To the right of a simulator's seat, a shelf for a shifter or handbrake stands on this part. Datum is the top of the steel floor, midway between two M8 bolts that lie 48 mm apart fore-and-aft; x is rearward, y outward. The shelf's underside is 244 mm up, and its two M8 bolts are at x = −87 and x = 23, y = 50. A guest may lean on the shelf's front outer corner, at x = −207, y = 129, with 500 N. A handbrake is pulled rearward with 200 N. The whole cockpit moves, so the shelf must not wobble. Make 200 a year.

The shelf lies outward of its floor bolts, so I fold a Z: a foot turned inward over the floor bolts, an upright web, and a head turned outward under the shelf. One laser-cut blank of 4.76 mm S355 gives all of it, with no welding.

The web is 125 mm long at the foot and 158 mm at the head, and leans forward to follow the shelf's bolts. The corner load acts about 103 mm outside the web, which makes 51 N m. The web alone would see 109 MPa at the foot.

A third flange, 38 mm deep, runs up the rear edge and stiffens the web against that sideways bending. Where it stops short of the bends, I estimate local peaks of 250 to 320 MPa, still to be tested. That rules out S235.

The model, in build123d:

```python
"""Right pedestal: the left one, mirrored. It lies on its web, so -y is up and z outward. Its origin is level with the floor's top, 185 mm rearward and 24 mm outward of the datum."""

import math
from build123d import *

THIN, SHEET, PLATE = 1.52, 3.04, 4.76
RADIUS = {THIN: 1.6, SHEET: 3.2, PLATE: 7}
THIN_BEND, BEND, PLATE_BEND = (t + RADIUS[t] for t in (THIN, SHEET, PLATE))
CLEAR = {3: 3.4, 4: 4.5, 5: 5.5, 6: 6.6, 8: 9, 10: 11, 12: 13}
TUBE_D = 48
SILL_END = (420, 214, 555)
SEAT_Z = SILL_END[2] + TUBE_D / 2
FRONT_CROSS_X = -185  # midway between the floor bolts
SHELF_AT = (-217, 370, 829)
SHELF_BOLTS = 110
PEDESTAL_Y, PEDESTAL_X, PEDESTAL_FLANGE, PEDESTAL_BOLTS = 325, ((-300, -142), (-230, -105)), 38, 48


def outline(points, plane=Plane.XY):
    return plane * Face(Wire.make_polygon([Vector(*p) for p in points]))


def fold(a, b, angle, t, plane=Plane.XY):
    """Bends the sheet on plane along its edge a to b, up for a positive angle. The flange lies left of that edge; its plane starts at the middle of the bend's end."""
    p, q, up = plane.from_local_coords(a), plane.from_local_coords(b), plane.z_dir
    along = (q - p).normalized()
    axis = Axis(p + up * (t + RADIUS[t]), along) if angle > 0 else Axis(p - up * RADIUS[t], -along)
    revolve(Face(Wire.make_polygon([p, q, q + up * t, p + up * t])), axis, abs(angle))
    turn = Axis((0, 0, 0), axis.direction)
    return Plane(axis.position + ((p + q) / 2 - axis.position).rotate(turn, abs(angle)), x_dir=along, z_dir=up.rotate(turn, abs(angle)))


def flat(plane, points):
    """Points of a side view (x, z) on an upright flange's plane."""
    return [tuple(plane.to_local_coords(Vector(x, plane.origin.Y, z)))[:2] for x, z in points]


PEDESTAL_HOLES = [(FRONT_CROSS_X + way * PEDESTAL_BOLTS / 2, side * (PEDESTAL_Y - PEDESTAL_FLANGE + 14)) for side in (-1, 1) for way in (-1, 1)]
SHELF_HOLE_Y = PEDESTAL_Y + PEDESTAL_FLANGE - 12


def make_left_pedestal():
    """Drawn as its web lies flat: y is up, z outward."""
    ((top_front, top_rear), (foot_front, foot_rear)), height = PEDESTAL_X, SHELF_AT[2] - SEAT_Z - 2 * SHEET
    low, high = PLATE_BEND, height - PLATE_BEND
    rib = [(top_rear, high - 20), (foot_rear, low + 20)]
    with BuildPart() as pedestal:
        extrude(outline([(foot_front, low), (foot_rear, low), *rib[::-1], (top_rear, high), (top_front, high), (top_front, high - 20), (foot_front, low + 20)]), PLATE)
        foot = fold((foot_rear, low), (foot_front, low), -90, PLATE)
        with BuildSketch(foot):
            Rectangle(foot_rear - foot_front, PEDESTAL_FLANGE - RADIUS[PLATE], align=(Align.CENTER, Align.MIN))
            with Locations(flat(foot, [(x, -y - PEDESTAL_Y) for x, y in PEDESTAL_HOLES[:2]])):
                Circle(CLEAR[8] / 2, mode=Mode.SUBTRACT)
        extrude(amount=PLATE)
        head = fold((top_front, high), (top_rear, high), 90, PLATE)
        with BuildSketch(head):
            Rectangle(top_rear - top_front, PEDESTAL_FLANGE + 2 - PLATE_BEND, align=(Align.CENTER, Align.MIN))
            with Locations(flat(head, [(SHELF_AT[0] + way * SHELF_BOLTS / 2, SHELF_HOLE_Y - PEDESTAL_Y) for way in (1, -1)])):
                Circle(CLEAR[8] / 2, mode=Mode.SUBTRACT)
        extrude(amount=PLATE)
        with BuildSketch(fold(*rib, 90, PLATE)):
            Rectangle(math.dist(*rib), PEDESTAL_FLANGE - PLATE_BEND, align=(Align.CENTER, Align.MIN))
        extrude(amount=PLATE)
    return pedestal.part


piece = make_left_pedestal()

with BuildPart() as other:
    mirror(piece, Plane.XZ)

result = other.part
```
